This is the base of a floor-standing fuel tester that weighs 27 kg in all. The datum is the middle of its top face, with x to the rear and y to the operator's left.

- Upright: its side walls stand at y ±195. M5 screws hold it at x 8 and 112, y ±183.
- Lamp box, on top at the front: M4 screws at x −56 and −24, y ±104, and at x −68, y 0.
- Two M8 hose nipples at (95, −52) and (30, 40). Their tails hang 15 mm below the sheet.
- Two cross channels underneath, centred on x ±148. They carry feet of 46 mm diameter at y ±172, whose seats lie 37 mm below the datum.

When a sideways push starts to tip the tester, one side wall carries the full 265 N. Floor space is 500 mm wide and 400 mm deep. The room reaches 35 °C and 85% humidity, with fuel vapour. We build 200 a year.

The base must spread a tall cabinet's load to four feet and hide the hose tails. I chose a tray of 1.5 mm DC01, laser cut, with four walls folded down, welded at the corners and powder coated against the damp. At 200 a year it needs no dedicated die.

It measures 350 × 400 mm, which covers the feet: they reach x 171 and y 195. The walls are 37 mm high, so the rim is level with the foot seats and the 15 mm tails stay inside.

The side walls work as beams between the feet, 296 mm apart. With 265 N on one wall, mid-span sees 265 × 296/4 = 19 600 N mm, and over 1.5 × 37²/6 = 342 mm³ that is 57 MPa, which DC01 bears.

The side walls run the full length. The end walls butt between them with 0.2 mm gaps, which the weld closes. Holes are 5.5 mm for M5, 4.5 mm for M4 and 8.3 mm for the nipples.

The model, in CadQuery:

```python
"""Base. z = 0 is its top."""

import cadquery as cq

BASE_SHEET = 1.5
BASE_L, BASE_W, BASE_H = 350, 400, 37
CORNER_GAP = 0.2
PANEL_PLAY = 0.3
M4_CLEAR = 4.5
M5_CLEAR = 5.5
BOLT_X, BOLT_Y = (8, 112), 183  # upright to base
BOX_SCREW_X = (-56, -24)
BOX_SCREW_Y = 104
BOX_FRONT_SCREW_X = -68
BOX_SCREWS = [*((x, s * BOX_SCREW_Y) for x in BOX_SCREW_X for s in (-1, 1)), (BOX_FRONT_SCREW_X, 0)]
BULKHEAD_THREAD_D = 8
BULKHEAD_HOLE = BULKHEAD_THREAD_D + PANEL_PLAY
VACUUM_PUMP = (85, 30)
PUMP_TAIL_PITCH = 20
EXHAUST_WAY = (VACUUM_PUMP[0] + PUMP_TAIL_PITCH / 2, -52)
LEAK_WAY = (30, 40)


def folded(plane, x, h, t, least_radius=0.8):
    """Section of bent sheet: a top from -x to x at height 0, and a wall of height h down from each end."""
    radius = max(t, least_radius)
    bend = radius + t
    return (
        cq.Workplane(plane)
        .moveTo(x, -h)
        .lineTo(x, -bend)
        .tangentArcPoint((x - bend, 0), relative=False)
        .lineTo(-x + bend, 0)
        .tangentArcPoint((-x, -bend), relative=False)
        .lineTo(-x, -h)
        .lineTo(-x + t, -h)
        .lineTo(-x + t, -bend)
        .tangentArcPoint((-x + bend, -t), relative=False)
        .lineTo(x - bend, -t)
        .tangentArcPoint((x - t, -bend), relative=False)
        .lineTo(x - t, -h)
        .close()
    )


BOLTS = [(x, s * BOLT_Y) for s in (-1, 1) for x in BOLT_X]


def welded_tray(length, width, h, t):
    """Four walls folded down from z = 0, and welded at the corners."""
    x, y = length / 2, width / 2
    floor = cq.Workplane("XY", origin=(0, 0, -h))
    long_walls = floor.pushPoints([(0, s * (y - t / 2)) for s in (-1, 1)]).rect(length, t).extrude(h - 2 * t)
    side_walls = (
        cq.Workplane("XY", origin=(0, 0, -h))
        .pushPoints([(s * (x - t / 2), 0) for s in (-1, 1)])
        .rect(t, width - 2 * (t + CORNER_GAP))
        .extrude(h - 2 * t)
    )
    return (
        folded("XZ", x, h, t)
        .extrude(y - 2 * t, both=True)
        .union(folded("YZ", y, h, t).extrude(x - 2 * t, both=True))
        .union(long_walls)
        .union(side_walls)
    )


t = BASE_SHEET
result = (
    welded_tray(BASE_L, BASE_W, BASE_H, t)
    .copyWorkplane(cq.Workplane("XY"))
    .pushPoints(BOLTS)
    .hole(M5_CLEAR, t)
    .pushPoints(BOX_SCREWS)
    .hole(M4_CLEAR, t)
    .pushPoints([EXHAUST_WAY, LEAK_WAY])
    .hole(BULKHEAD_HOLE, t)
)
```
